Nine of these supports hold the heated table of a desktop printer above its sliding plate, so 270,000 are needed a year. The table is a 3.2 mm glass-epoxy board that reaches 100 °C and carries a 1 kg print. From each end an M3 screw enters on the support's axis, 3 mm deep: one up through the plate, one down through the table. The gap between plate and table should be 5 to 8 mm, to clear screw heads 3 mm high. A neighbouring screw head leaves a radius of 6.5 mm free round the axis. All nine must be equally high, since they set how flat the table lies.

Two screws enter 3 mm each, so the support must be longer than 6 mm or their tips meet before the heads clamp. I make it 6.5 mm, which leaves 0.5 mm between the tips and 3.5 mm over the screw heads.

It is cut from 5.5 mm hexagon bar, so a spanner can hold it while either screw is tightened. The wall outside the M3 thread is 1.25 mm at the flats. One thread runs right through and serves both screws.

Aluminium 6061-T6 cuts quickly, which counts at 270,000 a year, and 100 °C does it no harm. Both ends are faced on the lathe, because both are seats and their distance sets the table's height. The corners are broken by 0.3 mm.

The model, in OpenSCAD:

```openscad
// Bed spacer.

$fn = 96;

SPACER_FLATS = 5.5;
SPACER_LONG = 6.5;
SPACER_EDGE = 0.3;
eps = 0.01;

module hexagon(flats, height) {
    linear_extrude(height)
        circle(r = flats / sqrt(3), $fn = 6);
}

// A hexagon with its corners broken, M3 right through.
module spacer_profile() {
    face = SPACER_FLATS / 2 - 0.05;
    corner = SPACER_FLATS / sqrt(3) + 0.05;
    polygon([
        [3 / 2, 0],
        [face, 0],
        [corner, SPACER_EDGE],
        [corner, SPACER_LONG - SPACER_EDGE],
        [face, SPACER_LONG],
        [3 / 2, SPACER_LONG]
    ]);
}

module spacer() {
    intersection() {
        rotate_extrude() spacer_profile();
        translate([0, 0, -eps]) hexagon(SPACER_FLATS, SPACER_LONG + 2 * eps);
    }
}

spacer();
```
